- Protects a motor's encoder and carries the outlet of its signal cable.
- Datum: the cover's mouth z = 0, closed end at +z, motor axis x = y = 0, y up.
- Bracket in front: 85.4 square with 14 mm corner channels, which must stay open for a long key. Between them a gasket, 0.4 thick when squeezed. M3 × 35 screws at (±23, ±37) need 6 mm of thread in the bracket.
- Inside: a 77.6 mm deck up to z = 1.1, a 75 mm base above it, a 60 mm board up to z = 17.3, and a plug and its wires above that.
- Outlet on top: seat at y = 42.1 for a cap 28 across and 14.5 along, from z = 12.1 to 26.6; M2.5 screws at x = ±10, z = 19.6; a slot for the plug, 10 across and 7 along, centred at z = 20.2.
- At most 49 mm long.
- IP55, 90 °C; 20,000 a year.

A deep box with four channels and inside bosses is a die casting, in A380. Only the mouth and the outlet's seat, slot and threads are milled, as they seal.

The wall is 3.1 mm at the mouth and the end 3 mm. The outside has 0.6° of draft and the inside 1.5°, so the die's core comes free. At 32.6 mm long, the cover leaves 12 mm above the board for plug and wires.

The screws run in long bosses outside the sealed room. Their heads sit 4 mm deep, at z = 28.6, so that 35 − 28.6 − 0.4 leaves the 6 mm of thread.

The wall under the outlet is about 3 mm, less than an M2.5 thread needs. Two ribs inside make it about 7 mm there, and the threads stay blind. The rear edge is rounded R2.

The part in CadQuery (millimetres):

```python
"""Encoder cover."""

import math
import cadquery as cq

FRAME, BODY_L = 86, 123
CHANNEL, CHANNEL_R, EDGE_R = 14, 6.5, 4  # corner channels that let a key reach the mounting screws
DRAFT = 0.6
CORE_DRAFT = 2
STOCK = 0.5
CAST_R = 1
CORE_R = 0.6
EAR = (37, 23)  # middle of each of the eight ears beside the channels
TIE_SPOTS = [(a * EAR[0], b * EAR[1]) for a in (1, -1) for b in (1, -1)]
COVER_SPOTS = [(y, x) for x, y in TIE_SPOTS]
CLEAR = {2.5: 2.9, 3: 3.4, 4: 4.5, 6: 6.6}  # ISO 273 medium
PITCH = {2.5: 0.45, 3: 0.5, 4: 0.7, 5: 0.8}
FRONT_L = 26.5
SHEET, ACTIVE_SHEETS, END_SHEETS = 0.5, 56, 6  # the stator's sheets, between the motor's front and rear brackets
YOKE_L = SHEET * (ACTIVE_SHEETS + 2 * END_SHEETS)
REAR_L = 29.5
BOSS_D = 9
PAD_INSIDE = 37
COVER_WALL = 3.1
COVER_FLOOR = 3
COVER_EDGE_R = 2
COVER_HEAD_D = 6.2
COVER_HEAD_DEPTH = 4
COVER_GASKET_T, SQUEEZE = 0.5, 0.2
SEAT_MARGIN = 1.5
CAP_THREAD = 4.4
CAP_RIB = (7.1, 3)
SIGNAL = dict(x=-110, seat=42.1, front=7.5, back=7, half=14, corner=(4, 7), screw=10, hole=(-0.6, 7, 10), rib=6)
REAR_X = -FRONT_L - YOKE_L
COVER_X = REAR_X - REAR_L - COVER_GASKET_T * (1 - SQUEEZE)
COVER_L = BODY_L + COVER_X


def slope(length, degrees=CORE_DRAFT):
    return length * math.tan(math.radians(degrees))


def plane_at(z):
    return cq.Workplane("XY", origin=(0, 0, z))


def body_outline(inset=0):
    """The square with its four corner channels."""
    side = FRAME - 2 * inset
    return (
        cq.Sketch()
        .rect(side, side - 2 * CHANNEL)
        .rect(side - 2 * CHANNEL, side)
        .clean()
        .vertices("not (>X or <X or >Y or <Y)")
        .fillet(CHANNEL_R + inset)
        .reset()
        .vertices(">X or <X or >Y or <Y")
        .fillet(EDGE_R - inset)
        .reset()
    )


def cover_room_outline():
    boss = cq.Sketch().rect(2 * BOSS_D, 2 * BOSS_D).vertices().fillet(BOSS_D / 2).reset()
    spots = [(x + math.copysign(BOSS_D / 2, x), y + math.copysign(BOSS_D / 2, y)) for x, y in COVER_SPOTS]
    outline = (
        body_outline(slope(REAR_L, DRAFT) + COVER_WALL)
        .circle(math.hypot(*EAR) + CAST_R, mode="i")
        .push(spots)
        .face(boss, mode="s")
        .reset()
        .clean()
    )
    wire = outline.wires().val()
    wire = wire.offset2D(-1.5 * CAST_R, "intersection")[0].offset2D(1.5 * CAST_R, "arc")[0]
    return cq.Sketch().face(wire)


def drill_depth(size, thread):
    """How deep the tap drill's full diameter goes under a blind thread."""
    return thread + 2 * PITCH[size]


def tapped(size, thread):
    """A blind tapped hole that runs down from z = 0, with its drill's point."""
    core, depth = (size - PITCH[size]) / 2, drill_depth(size, thread)
    return (
        cq.Workplane("XZ")
        .polyline([(0, 0), (size / 2, 0), (size / 2, -thread), (core, -thread), (core, -depth), (0, -depth - slope(core, 20))])
        .close()
        .revolve(360, (0, 0, 0), (0, 1, 0))
    )


def cap_ribs(cap, floor, z):
    """They keep the threads blind under a cap whose screws stand at z."""
    deep, past = CAP_RIB
    middle = cap["screw"] - past + cap["rib"] / 2
    outline = (
        cq.Sketch()
        .push([(middle, cap["seat"]), (-middle, cap["seat"])])
        .rect(cap["rib"], 2 * deep)
        .reset()
        .vertices()
        .fillet(1.5 * CAST_R)
        .reset()
    )
    return plane_at(floor).placeSketch(outline).extrude(z - past - floor, taper=1)


def outlet_cuts(cap, z):
    """The milled seat of a cap whose screws stand at z, its lead hole and its two blind M2.5 threads."""
    seat = cq.Plane(origin=(0, cap["seat"], z), xDir=(0, 0, -1), normal=(0, 1, 0))
    pad = (
        cq.Workplane(seat)
        .polyline(cap_corners(cap))
        .close()
        .offset2D(-CAST_R)
        .offset2D(CAST_R + SEAT_MARGIN)
        .extrude(1)
    )
    # a slot that passes the cable's inner plug end first
    x, along, across = cap["hole"]
    lead = cq.Workplane(seat).center(x, 0).slot2D(across, along, 90).extrude(PAD_INSIDE - 1 - cap["seat"])
    thread = tapped(2.5, CAP_THREAD).val()
    threads = (
        cq.Workplane(seat)
        .pushPoints([(0, cap["screw"]), (0, -cap["screw"])])
        .eachpoint(lambda loc: thread.moved(loc), useLocalCoordinates=True)
    )
    return pad.union(lead).union(threads)


def encoder_cover_casting():
    """As it leaves the die. The mouth is at z = 0."""
    floor = COVER_L - COVER_FLOOR
    room = (
        plane_at(-STOCK)
        .placeSketch(cover_room_outline())
        .extrude(floor + STOCK, taper=1.5)
        .faces(">Z")
        .edges()
        .fillet(CORE_R)
        .cut(cap_ribs(SIGNAL, floor, COVER_X - SIGNAL["x"]))
    )
    seat = COVER_L - COVER_HEAD_DEPTH
    shanks = (
        plane_at(-STOCK)
        .pushPoints(COVER_SPOTS)
        .circle(CLEAR[3] / 2 + slope(seat + STOCK, 1.2))
        .extrude(seat + STOCK, taper=1.2)
    )
    heads = (
        plane_at(seat)
        .pushPoints(COVER_SPOTS)
        .circle(COVER_HEAD_D / 2)
        .extrude(COVER_HEAD_DEPTH, taper=-CORE_DRAFT)
    )
    return (
        plane_at(-STOCK)
        .placeSketch(body_outline(slope(REAR_L, DRAFT)))
        .extrude(COVER_L + STOCK, taper=DRAFT)
        .faces(">Z")
        .edges()
        .fillet(COVER_EDGE_R)
        .cut(room)
        .cut(shanks)
        .cut(heads)
    )


def cap_corners(cap):
    """A cap in plan: the cable leaves toward +x, the back corners are cut off."""
    side = [(cap["front"], cap["half"]), (cap["corner"][0] - cap["back"], cap["half"]), (-cap["back"], cap["half"] - cap["corner"][1])]
    return side + [(x, -y) for x, y in side[::-1]]


cover = (
    encoder_cover_casting()
    .intersect(cq.Workplane("XY").box(2 * FRAME, 2 * FRAME, FRAME, centered=(True, True, False)))
    .cut(outlet_cuts(SIGNAL, COVER_X - SIGNAL["x"]))
)

result = cover
```
